Three motor bridges on a mower's circuit board get hot in one row. This part takes their heat from below and spreads it inside a sealed housing. Datum: the board's middle, on its underside; z up.
- Bridges carry 2, 2 and 4.3 A at rated load
- Putty pad between board and part: 140 × 30 mm, 2.5 mm thick, 3 W/mK, to be squeezed to 2 mm
- Supports: two plastic bosses, 7.6 mm across, at x ±94, y 0, tops at z −6, for 4.2 mm screws
- Board: 170 × 104 mm; its own 6 mm bosses stand at x ±80, y −27 and +47
- A battery socket below reaches z −13
- Pressing the board down puts an assumed 50 N on the pad
- 3,000 a year

The supports' height and the squeezed pad leave exactly 4 mm for the metal, so a flat plate does the job without bends or machining. I laser-cut it from 5052 aluminium sheet, which conducts well and needs no tool.

It is 200 mm long, to reach both bosses with material round the 5 mm holes, and 36 mm wide, 3 mm more than the pad on each side. That leaves almost 6 mm to the nearest board boss. The screws sit beyond the board's ends, so the plate is fixed before the board goes in.

With 50 N on the pad, the plate sags about 0.4 mm between its screws, which soft putty follows. The pad itself adds only 0.002 / (3 × 0.0042) = 0.16 K/W. The plate's free faces pass roughly 0.1 W/K to still air, so it evens out peaks between the bridges more than it cools them. The temperature at full load has to be measured.

CAD program (build123d, mm):

```python
"""Heat sink. It spreads the heat of the three motor bridges.

Here z = 0 is the plate's underside, which lies at z -6 from the board's underside.
"""

from collections import namedtuple
from math import radians, tan
from build123d import *

Via = namedtuple("Via", "x y")  # a point of an outline through which that side bows as an arc
SIDES = (1, -1)  # left, right
CUT = Mode.SUBTRACT
SINK, SINK_SCREW = (200, 36, 4), (94, 82)


def outline(*points):
    """A closed face through corners (x, y) or (x, y, radius)."""
    if sum(a[0] * b[1] - a[1] * b[0] for a, b in zip(points, points[1:] + points[:1])) < 0:
        points = points[::-1]
    corners = [(k, p) for k, p in enumerate(points) if not isinstance(p, Via)]
    with BuildSketch() as sketch:
        with BuildLine():
            for (k, start), (_, end) in zip(corners, corners[1:] + corners[:1]):
                between = points[(k + 1) % len(points)]
                if isinstance(between, Via):
                    ThreePointArc(start[:2], tuple(between), end[:2])
                else:
                    Line(start[:2], end[:2])
        make_face()
        for _, corner in corners:
            if len(corner) == 3 and corner[2] > 0:
                fillet(sketch.vertices().sort_by_distance((*corner[:2], 0))[0], corner[2])
    return sketch.face()


def panel(x0, x1, y0, y1, radius=0):
    return outline((x0, y0, radius), (x1, y0, radius), (x1, y1, radius), (x0, y1, radius))


def oblong(width, length, radius=0, at=(0, 0)):
    return panel(at[0] - width / 2, at[0] + width / 2, at[1] - length / 2, at[1] + length / 2, radius)


def turned(*profile):
    """A profile of (radius, z) revolved about z."""
    with BuildPart() as body:
        revolve(Plane.XZ * outline(*profile), Axis.Z)
    return body.solid()


def pegs(places, d, tip, root, draft=0):
    """Round bosses or holes along z: d across at the tip, wider at the root by the draft."""
    peg = turned((0, tip), (d / 2, tip), (d / 2 + abs(root - tip) * tan(radians(draft)), root), (0, root))
    return [Pos(x, y) * peg for x, y in places]


def both(*places):
    """Each place on the left and on the right."""
    return [(side * x, *rest) for x, *rest in places for side in SIDES]


with BuildPart() as sink:
    extrude(oblong(*SINK[:2], 6), SINK[2])
    add(pegs(both((SINK_SCREW[0], 0)), 5, 0, SINK[2]), mode=CUT)

result = sink.part
```
